Your piece is a short arm in a drone's camera gimbal. It reaches forward from the roll frame and carries the bearing on one side of the camera's tilt axis.

Distances run along the arm from the tilt axis. Clamps of 22 mm bore, each 6 mm wide, grip it at 9 and 21 mm, where the bearing's plate sits, and again at 70 and 83 mm, where it joins the frame. The frame's own clamps start at 90 mm.

The camera's wires run inside the arm, leave it at the front and turn back sharply through the bearing, so the space on the axis must stay open.

In a 3 g landing the bearing pushes with 12 N. Salt spray; 100 a year.

Wires inside and round clamps outside call for a tube. I use carbon-epoxy, 22 mm outside with a 1 mm wall, sawn to length; it needs no holes.

Square ends won't do for the wires: a sawn carbon edge is sharp and conducts, and they turn right in front of it and flex with each tilt. So the inner edge is rounded to 0.5 mm at both ends, which takes half the wall and leaves the outside whole for the clamps. The cuts are then sealed with epoxy, which cures before the wires go in.

The arm starts 6 mm behind the tilt axis, flush with the front edge of the first clamp. That is as far back as the clamp allows, and gives the wires their room to turn. It ends at 89 mm, 1 mm short of the frame's clamps, so 83 mm in all.

The load hardly counts: 12 N at 67 mm in front of the rear clamps makes 0.8 N m, or 2.4 MPa. A thinner tube would carry it, but would not fit the clamps. The stiffness is welcome, since any bending here moves the picture.

The model, in CadQuery:

```python
"""Pivot arm, along z from front to rear. z = 0 lies 30 mm behind the tilt axis."""

import cadquery as cq

TUBE_D, TUBE_WALL = 22, 1
TUBE_R = TUBE_D / 2
PLATE_T = 2
EDGE_ROUND = 0.5  # inside both ends, where the wires pass
CLAMP_W = 36
CLAMP_H = 13
CLAMP_FACE = CLAMP_H + PLATE_T
LONG_SPACER = 8
GM_H = 16
POST_X = 132
ROLL_FACE = POST_X - CLAMP_FACE - LONG_SPACER - GM_H
ROLL_TUBE_X = ROLL_FACE - CLAMP_FACE
SIDE_ROOT = ROLL_TUBE_X - CLAMP_W / 2 - 1
PIVOT_ARM_TIP = -24

# The cuts are sealed with epoxy after rounding
pivot_arm = (
    cq.Workplane("XY")
    .workplane(offset=PIVOT_ARM_TIP)
    .circle(TUBE_R)
    .circle(TUBE_R - TUBE_WALL)
    .extrude(SIDE_ROOT - PIVOT_ARM_TIP)
    .edges("%CIRCLE")
    .edges(cq.selectors.RadiusNthSelector(0))
    .fillet(EDGE_ROUND)
)

result = pivot_arm
```
